This door closes the cell well in the curved back of a child's toy and must open only with a screwdriver; we need 500,000 a year. Measured from the tail tip (z up, y toward the chest, x across), the opening spans x ±11.15 and z 15.15 to 29.45, with a 7.4 mm wide round-ended bay, its floor at y −10.3, running up to z 37.5, and in that floor, round the screw, a pocket 4.2 mm wide and 0.45 mm deep for the washer; the back's skin lies at about y −14, a flat ledge below the opening has its inner face at y −8.3 and its upper edge at z 15.15, in a pocket 10.6 mm wide, and three cells lie across the well with their rear at y −10.3. An M2 nut sits at x 0, z 32.6, y −7.5, and its screw, with a 4 mm head, a 1.5 mm waist and a 3.8 × 0.4 mm nylon washer, must stay with the door when it is open.

The door needs one tool-operated fastening and a hold at the far end. ABS, injection moulded, gives a stiff skin that can follow the back's curve.

The lower edge carries a tab 10 mm wide and 1.5 mm thick. It reaches 1.6 mm under the ledge with 0.05 mm of clearance, so one screw is enough. The panel is 22 × 14 mm, which leaves 0.15 mm all round, and a 7 mm ear rises from it to the screw.

In the ear, a 4.6 mm well seats the screw head at y −11.5 on a 1.2 mm floor. The 2.2 mm hole lets the thread through. The washer then sits on the waist behind the floor and cannot follow, so the screw stays in the door.

The skin is 1.5 mm thick. A 1.2 mm rib across the inside ends 0.2 mm from the cells and keeps them from moving back out of their contacts.

The model, in CadQuery:

```python
"""Battery door."""

import math
import cadquery as cq

WALL, RIB, DRAFT = 1.5, 1.2, 1.2
PLAY, SEAM = 0.2, 0.05
SCREW_D = 2
WELL_D = 4.6
TRUNK = [
    (2.6, 3.6, 3.6, 3.8, 2, 2), (5, 4.9, 4.9, 5.6, 2, 2), (8.5, 7.2, 7, 7.8, 2, 2), (11.5, 11, 9.3, 9.8, 2, 2),
    (13.3, 15.2, 10.7, 11, 2.1, 2.1), (17, 18.2, 12.6, 12.7, 2.3, 2.3), (25, 20.5, 14, 14.2, 2.3, 2.3),
    (33, 17.8, 13.6, 13.8, 2.3, 2.3), (37, 15, 13.3, 14.2, 2.3, 2.3), (39.5, 12.5, 13.4, 15.2, 2.4, 2.3),
    (43.5, 14.5, 14.2, 17.4, 2.5, 2.3), (49, 17.3, 14.8, 18.8, 2.5, 2.3), (55, 18.2, 14.8, 19.6, 2.5, 2.4),
    (61, 18.4, 14.3, 20, 2.5, 2.7), (66, 19.2, 13.3, 18.8, 2.4, 2.8), (70, 17.6, 12.2, 15.5, 2.3, 2.6),
    (74, 13.8, 10.9, 11.8, 2.2, 2.2), (78, 10.2, 9.6, 9.6, 2, 2), (81, 8.9, 8.9, 8.9, 2, 2), (86, 8.5, 8.5, 8.5, 2, 2)]
TAIL_DOME, NECK_Z, SPINE = 2.6, 81, 0.7
RELIEF = 0.4  # the wrinkles rise by half of this; the finer grain of the hide is etched into the tools
WRINKLE_W, WRINKLE_SINK = 2.8, 0.15
DOOR_FOLDS = [(2.2, 6.3, 24.6, -0.3, 3.4), (2.2, 9.6, 20.6, -0.4, 6.2), (2.6, 9.6, 17, -0.4, 5.8)]
CELL_D = 11.6
CELL_Y = -4.5
CELL_Z = 22.6
DOOR, DOOR_Z, DOOR_GAP, DOOR_EAR_D, DOOR_SCREW_Z = (22, 14), 22.3, 0.15, 7, 32.6
DOOR_SEAT = -11.5
DOOR_TAB, TAB_T, LEDGE_Y = (10, 1.6), 1.5, -8.3  # width and lap of the door's tab, and the flat ledge that it hooks under
Y = cq.Vector(0, 1, 0)


def turned(angle, radius=1.0):
    return radius * math.cos(math.radians(angle)), radius * math.sin(math.radians(angle))


def between(rows, steps, k, t):
    """The row at t (0 to 1) from row k to the next, on curves that pass through the rows and never overshoot them."""
    def rate(i):
        i = min(max(i, 0), len(steps) - 1)
        return [(b - a) / steps[i] for a, b in zip(rows[i], rows[i + 1])]

    def slope(i):
        return [2 * p * q / (p + q) if p * q > 0 else 0 for p, q in zip(rate(i - 1), rate(i))]

    return tuple((1 + 2 * t) * (1 - t) ** 2 * a + t * t * (3 - 2 * t) * b + steps[k] * t * (1 - t) * ((1 - t) * p - t * q)
                 for a, b, p, q in zip(rows[k], rows[k + 1], slope(k), slope(k + 1)))


def flow(rows, pitch, placed):
    """More rows, about pitch apart as measured on the first columns."""
    steps = [math.dist(a[:placed], b[:placed]) for a, b in zip(rows, rows[1:])]
    counts = [max(round(step / pitch), 1) for step in steps]
    return [between(rows, steps, k, i / n) for k, n in enumerate(counts) for i in range(n)] + [tuple(rows[-1])]


def row_at(rows, x):
    steps = [b[0] - a[0] for a, b in zip(rows, rows[1:])]
    k = max([0, *(i for i in range(len(steps)) if rows[i][0] <= x)])
    return between(rows, steps, k, (x - rows[k][0]) / steps[k])


def oval(z, w, front, back, full_front, full_back, count=24):
    """A ring of points at height z. Fullness 2 is an ellipse, 4 nearly square."""
    points = []
    for k in range(count):
        c, s = turned(67.5 + 360 * k / count)
        n, side = (full_front, front) if s >= 0 else (full_back, back)
        r = (abs(c) ** n + abs(s) ** n) ** (-1 / n)
        points.append(cq.Vector(w * r * c, side * r * s, z))
    return points


def middle(ring):
    return sum(ring, cq.Vector()) * (1 / len(ring))


def graded(rings):
    """More rings wherever a step is much longer than the next: a loft through uneven steps bulges."""
    rows = [tuple(c for p in ring for c in p.toTuple()) for ring in rings]
    while True:
        steps = [math.dist(a, b) for a, b in zip(rows, rows[1:])]
        long = [k for k, step in enumerate(steps) if step > 2.2 * min(steps[max(k - 1, 0):k + 2])]
        if not long:
            return [[cq.Vector(*row[i:i + 3]) for i in range(0, len(row), 3)] for row in rows]
        rows = [new for k, row in enumerate(rows) for new in ([row, between(rows, steps, k, 0.5)] if k in long else [row])]


def heading(ring, k):
    return (ring[k + 1] - ring[k - 1]) * (2 / 3) - (ring[k + 2] - ring[k - 2]) * (1 / 12)


def halved_hoop(ring):
    """A closed curve through the ring, in two halves."""
    half = len(ring) // 2
    return cq.Wire.assembleEdges([
        cq.Edge.makeSpline(points, tangents=[heading(ring, k), heading(ring, half - k)],
                           parameters=[float(i) for i in range(half + 1)], scale=False)
        for k, points in ((0, ring[:half + 1]), (half, [*ring[half:], ring[0]]))])


def dome(ring, before, depth):
    """Rings that close the end of a skin with a dome."""
    centre = middle(ring)
    normal = (ring[0] - ring[len(ring) // 2]).cross(ring[len(ring) // 4] - ring[-len(ring) // 4]).normalized()
    way = normal if normal.dot(centre - middle(before)) > 0 else normal * -1
    wide, wider = (sum((p - middle(r)).Length for p in r) for r in (ring, before))
    narrowing = min(max((wider / wide - 1) * depth / (centre - middle(before)).Length, 0), 0.5)
    return [[centre + (p - centre) * (c * (1 - narrowing * s)) + way * (depth * s) for p in ring]
            for c, s in map(turned, (18, 34, 48, 60, 70, 78))]


def trunk(wall=0):
    """The trunk's skin, or the room that a wall leaves inside it."""
    top = TRUNK[-1][0]
    rings = []
    for z in [row[0] for row in flow(TRUNK, 2.6, 2) if TRUNK[0][0] + wall <= row[0] < top - 1] + [top]:
        (_, *sizes, full_back, full_front), low, high = row_at(TRUNK, z), row_at(TRUNK, z - 1.2), row_at(TRUNK, z + 1.2)
        w, back, front = (size - wall * math.hypot(1, (high[i] - low[i]) / 2.4) for i, size in enumerate(sizes, 1))
        ring = oval(z, w, front, back, full_front, full_back)
        if not wall:  # the ridge of the spine
            ridge = Y * (SPINE * min(z / 12, max(NECK_Z - z, 0) / 12, 1))
            ring = [p - ridge if p.y < 0 and abs(p.x) < 0.25 * w else p for p in ring]
        rings.append(ring)
    rings = graded([*dome(rings[0], rings[1], TAIL_DOME - wall / 2)[::-1], *rings])
    return cq.Solid.makeLoft([halved_hoop(ring) for ring in rings])


def back_y(body, p):
    """Where a line along y through p meets the back of the body."""
    line = cq.Edge.makeLine(cq.Vector(p.x, -30, p.z), cq.Vector(p.x, 0, p.z))
    return min(v.Y for v in line.intersect(body).Vertices())


def bowed(x0, x1, z, bow, climb=0):
    return [(x0 + (x1 - x0) * k / 6, z + bow * math.sin(math.pi * k / 6) + climb * k / 6) for k in range(7)]


def wrinkle(body, path, rise=RELIEF / 2):
    """A soft ridge that rises out of the back of the body and sinks back."""
    path = [cq.Vector(x, 0, z) for x, z in path]
    aside = Y.cross(path[-1] - path[0]).normalized() * (WRINKLE_W / 2)

    def section(p, crest):
        places = ((p + aside, -WRINKLE_SINK), (p, crest), (p - aside, -WRINKLE_SINK), (p, -2 * WALL / 3))
        return cq.Wire.makePolygon([q + Y * (back_y(body, q) - height) for q, height in places], close=True)

    return cq.Solid.makeLoft([section(p, rise if 0 < k < len(path) - 1 else -WRINKLE_SINK / 2) for k, p in enumerate(path)], True)


def make_battery_door():
    low, tab_y = DOOR_Z - DOOR[1] / 2, LEDGE_Y + SEAM
    tip, front = low - DOOR_GAP - DOOR_TAB[1], tab_y + TAB_T

    screw_post = (
        cq.Workplane("XZ", origin=(0, DOOR_SEAT + RIB, DOOR_SCREW_Z))
        .circle((DOOR_EAR_D - 0.2) / 2)
        .extrude(5)
    )
    rib_y = CELL_Y - CELL_D / 2 - PLAY
    rib_h = rib_y + 15
    grow = rib_h * math.tan(math.radians(DRAFT / 2))
    rib = (  # rib on the cells
        cq.Workplane("XZ", origin=(0, rib_y, CELL_Z))
        .rect(15, RIB)
        .workplane(offset=rib_h)
        .rect(15 + 2 * grow, RIB + 2 * grow)
        .loft(ruled=True)
    )
    room = cq.Workplane(obj=trunk(WALL)).cut(screw_post).cut(rib)

    body = trunk()
    folds = [wrinkle(body, bowed(*row)) for row in DOOR_FOLDS]
    folds += [fold.mirror("YZ") for fold in folds]

    ear = (
        cq.Workplane("XZ", origin=(0, -3, DOOR_SCREW_Z - 4))
        .slot2D(8 + DOOR_EAR_D, DOOR_EAR_D, 90)
        .extrude(13)
    )
    door = (
        cq.Workplane("XZ", origin=(0, -3, DOOR_Z))
        .rect(*DOOR)
        .extrude(13)
        .edges("|Y")
        .fillet(1.2)
        .union(ear)
        .intersect(cq.Workplane(obj=body))
        .union(cq.Workplane("XY").newObject(folds))
        .cut(room)
    )

    tab = (  # the tab hooks under the shell's ledge
        cq.Workplane("YZ")
        .polyline([(-11.5, low + 1.8), (-11, low + 0.01), (tab_y, low - 0.02), (tab_y, tip + 0.3),
                   (tab_y + 0.3, tip), (front, tip), (front, low + 0.2), (tab_y + 0.15, low + 1.7)])
        .close()
        .extrude(DOOR_TAB[0] / 2, both=True)
    )
    well = cq.Solid.makeCone(WELL_D / 2, WELL_D / 2 + 4 * math.tan(math.radians(DRAFT)), 4,
                             cq.Vector(0, DOOR_SEAT, DOOR_SCREW_Z), cq.Vector(0, -1, 0))
    screw_hole = cq.Solid.makeCylinder((SCREW_D + PLAY) / 2, 4, cq.Vector(0, -13, DOOR_SCREW_Z), Y)
    return door.union(tab).cut(cq.Workplane(obj=well)).cut(cq.Workplane(obj=screw_hole))


result = make_battery_door()
```
